A cleaning robot's base needs a rear closing strip between its two side skirts, over the lifting mop.

Measured from centre plane x = 0, floor z = 0, y rearward:

- Two chassis tabs with outer faces at y = 268 and 4.5 mm holes at x = ±135, z = 140, reached from inside.
- The skirts end at x = ±176.4. Their surface lies at y = 292 on the centre line, bowed to a 2,000 mm radius. Above z = 150 it leans in, to y = 273 at z = 167.
- The rear cover starts at z = 167.8.
- The raised mop's carrier and knobs reach z = 116 and must pass freely below.
- Splashes, neutral cleaner and light bumps against the dock.
- Yearly number: 1,500.

The strip continues its neighbours' surface and carries nothing, so a 3 mm ABS moulding is enough. It is 351 mm long, which leaves a 0.8 mm seam to each skirt, and runs from z = 129 to 167. The lower edge clears the mop's knobs by 13 mm.

Above z = 150 the wall leans in with the skirts to meet the rear cover. That crease also stiffens a long, low strip. From there up the wall thins from 3 mm to about 2.3 mm at its upper edge, still enough for a strip that carries nothing.

Two bosses run forward to the chassis tabs, each about 16 mm long. They sit at z = 140, below the crease, where the wall behind them is upright. Screws enter from inside, and the pilot holes end short of the outer wall, so the back stays unbroken.

Top, bottom and ends are open, and everything else faces forward or rearward, so the mould opens along y without slides. The inside corners are rounded to 1.5 mm.

CAD program (CadQuery, mm):

```python
"""Tail."""

import math
import cadquery as cq

WALL = 3  # all moulded shells
CORNER_R = WALL / 2
SEAM = 0.8  # gap between two shells
TAIL_BOW = 2000  # radius of the back in plan
BASE_REAR = 292
TAIL_Z, TAIL_Y = 150, 273  # above that height the base draws in to the rear cover
BELT_Z = 167
DRAFT = 1

CHASSIS_REAR = 268
BOSS_D, PILOT_D = 8.4, 3.35  # for 4.2 mm thread-forming screws
TAIL_SEATS = [(x, CHASSIS_REAR, 140) for x in (-135, 135)]

HALF = SEAM / 2
SKIRT_END = 176  # x of the seam between a skirt and the tail
TAIL_LOW = 126 + 3


def back_y(x, rear, inset=0):
    """The y of the bowed back at that x."""
    return rear - TAIL_BOW + math.sqrt((TAIL_BOW - inset) ** 2 - x * x)


def plan_wire(rear, z, inset=0):
    y = back_y(SKIRT_END, rear, inset)
    return (
        cq.Workplane("XY", origin=(0, 0, z))
        .moveTo(-SKIRT_END, 190)
        .lineTo(SKIRT_END, 190)
        .lineTo(SKIRT_END, y)
        .threePointArc((0, rear - inset), (-SKIRT_END, y))
        .close()
        .val()
    )


def skirt_body(inset=0):
    """The rear of the black base."""
    top = BELT_Z + 2 + inset
    rear = BASE_REAR + (TAIL_Y - BASE_REAR) * (top - TAIL_Z + inset * 0.45) / (BELT_Z - TAIL_Z)
    sections = [
        plan_wire(BASE_REAR, 0, inset),
        plan_wire(BASE_REAR, TAIL_Z - inset * 0.45, inset),
        plan_wire(rear + inset * 0.5, top, inset),
    ]
    return cq.Workplane(obj=cq.Solid.makeLoft(sections, True))


def rod(at, d, length, draft):
    """A round rod from a point towards the back; with draft it widens as it goes."""
    end_r = d / 2 + length * math.tan(math.radians(draft))
    return cq.Workplane(obj=cq.Solid.makeCone(d / 2, end_r, length, cq.Vector(*at), cq.Vector(0, 1, 0)))


keep = cq.Workplane("XY", origin=(0, 200, TAIL_LOW)).box(
    2 * (SKIRT_END - HALF), 200, BELT_Z - TAIL_LOW, centered=(True, False, False)
)

# the room inside the shell, with the screw bosses left standing
room = skirt_body(WALL)
for at in TAIL_SEATS:
    reach = back_y(at[0], BASE_REAR, WALL) - CHASSIS_REAR
    room = room.cut(rod(at, BOSS_D, reach + 10, DRAFT / 2))

shell = skirt_body().intersect(keep).cut(room)

# inside corners: the bend of the wall and the feet of the bosses
shell = shell.edges(cq.selectors.BoxSelector((-140, 280, 135), (140, 288, 149))).fillet(CORNER_R)

for at in TAIL_SEATS:
    reach = back_y(at[0], BASE_REAR, WALL) - CHASSIS_REAR
    shell = shell.cut(rod(at, PILOT_D, reach - 0.5, -DRAFT / 2))

result = shell
```
